The upper front skin of a floor robot is hit daily, up to 290 N, and has to pass each blow to a flat carrier behind it. Distances run forward from the carrier's front face, heights from the floor. Screws of 3.5 mm come through the carrier at ±110 from the centreline, heights 178 and 280. A light strip closes the lower edge: its top is at 147 on the flanks and 157 across the middle. The side skins, 397 mm apart outside, start 85.5 behind the face, and the bumper moves back 5. The fixed deck lies behind the top edge: on the centreline its front stands about 9.5 ahead of the face between heights 311 and 317, and leans back above. A depth camera sits at height 264, 5 ahead of the face, looking 17° down. It needs a free view 38° to each side, and from level to 45° down, past a 21 x 41 mm window. A smoked bezel, 86 x 101 x 1.5 mm with an opening of 53 x 60, surrounds that view between heights 187 and 288. Make 3,000 a year, in the body colour.

A painted skin that is rammed every day wants a tough plastic, so it is moulded in PC-ABS with a 2.8 mm wall. The mould opens forward, and the flanks therefore spread 1° toward the rear. They end 78.5 mm behind the carrier's face, which leaves 7 mm to the side skins for the 5 mm stroke.

Four bosses run from the carrier to the front wall, so a blow near them goes straight into the plate. Their holes are cored 15 mm deep for thread-forming screws.

A blow on a rounded corner is too much for a plain wall: 290 N acts there 61 mm outside the bosses, and these 17.7 N m would put about 78 MPa into a wall 174 mm high and 2.8 mm thick, while PC-ABS yields at about 55. Four level ribs inside each corner, at heights 170, 212, 254 and 296, raise the section modulus from 227 to about 470 mm³ and bring the stress down to about 38 MPa. They pass clear of the bosses, so that no screw hole cuts into them. They are 14 mm deep, which leaves 1.5 mm to the carrier, and beside the bosses 1.7 mm thick at the root, 60% of the wall, to keep sink marks off the painted face.

The ribs start 40 mm beside the centreline, in past the edge of the stepped wall behind the bezel: the far bosses hold against the blow, so that 12.9 N m still pass 50 mm beside the centreline, and would put about 57 MPa into a plain wall there. They end 10 mm behind the carrier's face, just past the blow, and are 1.1 mm thick there. Further round they would run along the mould's pull, and their draft would thin them to 0.3 mm at 50 mm behind the face.

The bezel lies in a pocket with 0.2 mm of play all round, and the wall steps back behind it to stay even. A 1.3 mm rim fills the bezel's opening and hides its cut edge.

Inside the rim a funnel narrows toward the camera along the edges of its view, and ends in a slot of 17 × 35.5 mm, over which the window is glued from outside. The inside edges of the funnel and of the pocket's floor stay sharp, and so do the ribs' roots, which run along the stress; those behind the pocket and at the bosses' roots have a 1.2 mm radius.

CAD program (CadQuery, mm):

```python
"""Upper bumper. It faces -x: the carrier's front face is at x = -292.5, the centreline at y = 0 and the floor at z = 0."""

import math
import cadquery as cq

DRAFT = 1
RIB_DRAFT = 0.6
WALL = 2.8                                     # shells
SMALL_COVE = 1.2
SIDES = (-1, 1)                                # left, right
PILOT = {2.9: 2.4, 3.5: 2.9, 4.2: 3.5}         # thread-forming screws


def across(*spots):
    """Each spot (y, z) and its image on the other side."""
    return [(side * y, z) for y, z in spots for side in SIDES]


HALF, NOSE_X, TAIL_X = 198.5, -321.5, 198.5
BOW_R, CORNER_R, TAIL_R = 850, 82, 172
CORNER_X, CORNER_Y = -231, HALF - CORNER_R
GAP_X = -214
BUMPER_ROWS = [(35, 1.6), (145, 0.3), (303, 2.8), (327, 12.3)]
BUMPER_TOP, BUMPER_TOP_R = 322.5, 3900
LIGHT_Z = 144.5
LIGHT_RISE = 10
LIGHT_T = 4.4
LIGHT_Y = (34, 52)
LIGHT_BEND = 8
BEZEL_X, BEZEL_T, BEZEL_HALF, BEZEL_Z, BEZEL_R = -315, 1.5, 43, (187, 288), 8
MOUTH_HALF, MOUTH_Z, MOUTH_RIM = 25, (226, 283), 1.3
THROAT_HALF, THROAT_X, THROAT_Z, CAMERA_TILT = 13, -300, 241, 17
CARRIER_X = -292.5
UPPER_BOSSES = across((110, 178), (110, 280))
CORNER_RIB_Z, CORNER_RIB_Y, CORNER_RIB_END = (170, 212, 254, 296), 40, CARRIER_X + 10      # heights, clear of the bosses; from this y round to this x
CORNER_RIB_T, CORNER_RIB_DEPTH = 1.1, 14       # thickness at the rear end; the draft makes it 1.7 at the root beside the bosses


def tan(degrees):
    return math.tan(math.radians(degrees))


def polar(r, degrees, u=0.0, v=0.0):
    return u + r * math.cos(math.radians(degrees)), v + r * math.sin(math.radians(degrees))


def rect(u0, u1, v0, v1, r=0):
    (u0, u1), (v0, v1) = sorted((u0, u1)), sorted((v0, v1))
    return [(u0, v0, r), (u1, v0, r), (u1, v1, r), (u0, v1, r)]


def both(half):
    """The corners of an outline that is symmetric in v, from those on one side."""
    return [*half, *((c[0], -c[1], *c[2:]) for c in reversed(half))]


def outline(workplane, corners, inset=0.0):
    """A closed wire through corners (u, v) or (u, v, radius), drawn in by inset."""
    spots = [cq.Vector(*c[:2]) for c in corners]
    hand = math.copysign(1, sum(a.cross(b).z for a, b in zip(spots, spots[1:] + spots[:1])))
    ends = []
    for k, spot in enumerate(spots):
        come, go = (spot - spots[k - 1]).normalized(), (spots[(k + 1) % len(spots)] - spot).normalized()
        spot = spot + cq.Vector(-come.y - go.y, come.x + go.x) * (hand * inset / (1 + come.dot(go)))
        r = corners[k][2] if len(corners[k]) > 2 else 0
        if r:
            r, half = max(r - inset * math.copysign(1, hand * come.cross(go).z), 0.2), math.acos(come.dot(go)) / 2
            ends.append((spot - come * (r * math.tan(half)), spot + (go - come).normalized() * (r * (1 / math.cos(half) - 1)), spot + go * (r * math.tan(half))))
        else:
            ends.append((spot,))
    path = workplane.moveTo(ends[0][-1].x, ends[0][-1].y)
    for end in ends[1:] + ends[:1]:
        path = path.lineTo(end[0].x, end[0].y)
        if len(end) == 3:
            path = path.threePointArc((end[1].x, end[1].y), (end[2].x, end[2].y))
    return path.close()


def facing(x):
    """The workplane across the bumper at x, drawn on in (y, z)."""
    return cq.Workplane("YZ", origin=(x, 0, 0))


def flared(corners, sections):
    """An outline lofted along x through sections (x, inset)."""
    return cq.Solid.makeLoft([outline(facing(x), corners, inset).val() for x, inset in sections], True)


def peg(y, z, x0, x1, d, draft):
    """A round boss or hole along x, of diameter d at x0; it narrows toward x1 by the draft."""
    high = abs(x1 - x0)
    return cq.Solid.makeCone(d / 2, d / 2 - high * tan(draft), high, cq.Vector(x0, y, z), cq.Vector(math.copysign(1, x1 - x0), 0, 0))


def cove(body, r, where):
    """Rounds the inside corners whose middle meets the condition."""
    solid = body.solids().val()

    def hollow(edge):
        middle = edge.positionAt(0.5)
        if not where(middle):
            return False
        faces = edge.ancestors(solid, "Face").Faces()
        a, b = faces[0].normalAt(middle), faces[-1].normalAt(middle)
        return a.cross(b).Length > 0.3 and solid.isInside(middle + (a - b) * 0.01)

    return body.edges().filter(hollow).fillet(r)


def plan(z, inset=0.0):
    """The plan at a height: bowed front, round corners, and sides that flare for draft."""
    corner, centre_y = CORNER_R - inset, CORNER_Y - (GAP_X - CORNER_X) * tan(DRAFT)
    meet = math.degrees(math.asin(centre_y / (BOW_R - CORNER_R)))
    centre_x = NOSE_X + BOW_R - (BOW_R - CORNER_R) * math.cos(math.radians(meet))
    a, b, side = (polar(corner, 180 - angle, centre_x, centre_y) for angle in (meet, 45, 90 - DRAFT))
    bend = TAIL_X - TAIL_R
    end_y = side[1] + (bend - side[0]) * tan(DRAFT)
    return (
        cq.Workplane("XY", origin=(0, 0, z))
        .moveTo(bend, -end_y)
        .lineTo(side[0], -side[1])
        .threePointArc((b[0], -b[1]), (a[0], -a[1]))
        .threePointArc((NOSE_X + inset, 0), a)
        .threePointArc(b, side)
        .lineTo(bend, end_y)
        .close()
    )


def bumper_body(wall=0.0):
    """The body through rows of (height, inset), or the room inside a wall."""
    return cq.Solid.makeLoft([plan(z, inset + wall).val() for z, inset in BUMPER_ROWS], True)


def light_line(shift):
    """The stepped seam of the light strip, as (y, z, radius) from left to right."""
    side = [(LIGHT_Y[0], LIGHT_Z + LIGHT_RISE + shift, LIGHT_BEND), (LIGHT_Y[1], LIGHT_Z + shift, LIGHT_BEND), (HALF + 20, LIGHT_Z + shift, 0)]
    return [*((-y, z, r) for y, z, r in reversed(side)), *side]


def seen_from_ahead(corners):
    return outline(facing(NOSE_X - 20), corners).extrude(GAP_X - NOSE_X + 20)


def funnel(out=0.0):
    """The flared recess ahead of the depth camera, grown by out."""
    spread, sill = (MOUTH_HALF - THROAT_HALF) / (THROAT_X - BEZEL_X), (THROAT_Z - MOUTH_Z[0]) / (THROAT_X - BEZEL_X)
    lead = 10
    side = [(BEZEL_X - lead, MOUTH_Z[0] - lead * sill), (THROAT_X, THROAT_Z), (THROAT_X - (MOUTH_Z[1] - THROAT_Z) * tan(CAMERA_TILT), MOUTH_Z[1]), (BEZEL_X - lead, MOUTH_Z[1] + 0.5)]
    top = both([(BEZEL_X - lead, MOUTH_HALF + lead * spread), (THROAT_X + 5, THROAT_HALF - 5 * spread)])
    return (
        outline(cq.Workplane("XZ", origin=(0, 50, 0)), side, -out).extrude(100)
        .intersect(outline(cq.Workplane("XY", origin=(0, 0, 200)), top, -out).extrude(100))
    )


def bezel_pocket(out=0.0):
    """The pocket for the camera's bezel, with its chamfered edge, grown by out."""
    corners = rect(-BEZEL_HALF, BEZEL_HALF, *BEZEL_Z, BEZEL_R)
    return flared(corners, [(x, -0.2 - out - flare) for x, flare in ((BEZEL_X + BEZEL_T + out, 0), (BEZEL_X, 0.1), (NOSE_X - 3, 5.5))])


def bezel_back():
    """The wall behind the bezel's pocket"""
    back, front = BEZEL_X + BEZEL_T + WALL, NOSE_X - 3
    return flared(rect(-BEZEL_HALF, BEZEL_HALF, *BEZEL_Z, BEZEL_R), [(back, -0.2 - WALL), (front, -0.2 - WALL - (back - front) * tan(15))])


def bumper_bosses(body, spots):
    skin = bumper_body(WALL / 2)
    for y, z in spots:
        body = body.union(peg(y, z, CARRIER_X, NOSE_X, 7.4, -RIB_DRAFT).intersect(skin))
    for y, z in spots:
        # moulded pilot holes: a tenth over size at the mouth, and drafted
        body = body.cut(peg(y, z, CARRIER_X, CARRIER_X - 15, PILOT[3.5] + 0.1, RIB_DRAFT))
    return body


def corner_ribs():
    """Level ribs that stiffen the rounded corners. They are rooted in the wall, and keep out of the bezel's pocket."""
    skin = bumper_body(WALL / 2)
    free = [bumper_body(WALL + CORNER_RIB_DEPTH), bezel_pocket(WALL / 2)]
    sections = [(CORNER_RIB_END, 0), (NOSE_X, -(CORNER_RIB_END - NOSE_X) * tan(RIB_DRAFT))]
    slabs = [flared(rect(side * CORNER_RIB_Y, side * HALF, z - CORNER_RIB_T / 2, z + CORNER_RIB_T / 2), sections) for z in CORNER_RIB_Z for side in SIDES]
    return cq.Workplane().newObject([slab.intersect(skin).cut(*free) for slab in slabs])


drop = (HALF + 20) ** 2 / (2 * BUMPER_TOP_R)
room = cq.Workplane(obj=bumper_body(WALL)).cut(bezel_back()).cut(funnel(2.2))
part = cq.Workplane(obj=bumper_body()).cut(room)
part = cove(part, SMALL_COVE, lambda p: abs(p.y) < BEZEL_HALF + 10 and BEZEL_Z[0] - 10 < p.z < BEZEL_Z[1] + 10 and p.x < BEZEL_X + BEZEL_T + WALL + 0.1)
part = (
    part
    .intersect(seen_from_ahead([*light_line(LIGHT_T / 2), (HALF + 20, BUMPER_TOP - drop), (0, BUMPER_TOP + drop, BUMPER_TOP_R - 20), (-HALF - 20, BUMPER_TOP - drop)]))
    .cut(bezel_pocket())
    .union(outline(facing(BEZEL_X), rect(-MOUTH_HALF, MOUTH_HALF, *MOUTH_Z, 1), -MOUTH_RIM).extrude(BEZEL_T))
    .cut(funnel())
    .cut(outline(facing(BEZEL_X), rect(-8.5, 8.5, THROAT_Z + 3.5, MOUTH_Z[1] - 3, 2)).extrude(THROAT_X + 5 - BEZEL_X))
)
part = bumper_bosses(part, UPPER_BOSSES)
part = cove(part, SMALL_COVE, lambda p: abs(p.y) > BEZEL_HALF + 10 and p.x < CARRIER_X - 16 and p.z < BUMPER_ROWS[2][0] - 1)
result = part.union(corner_ribs())
```
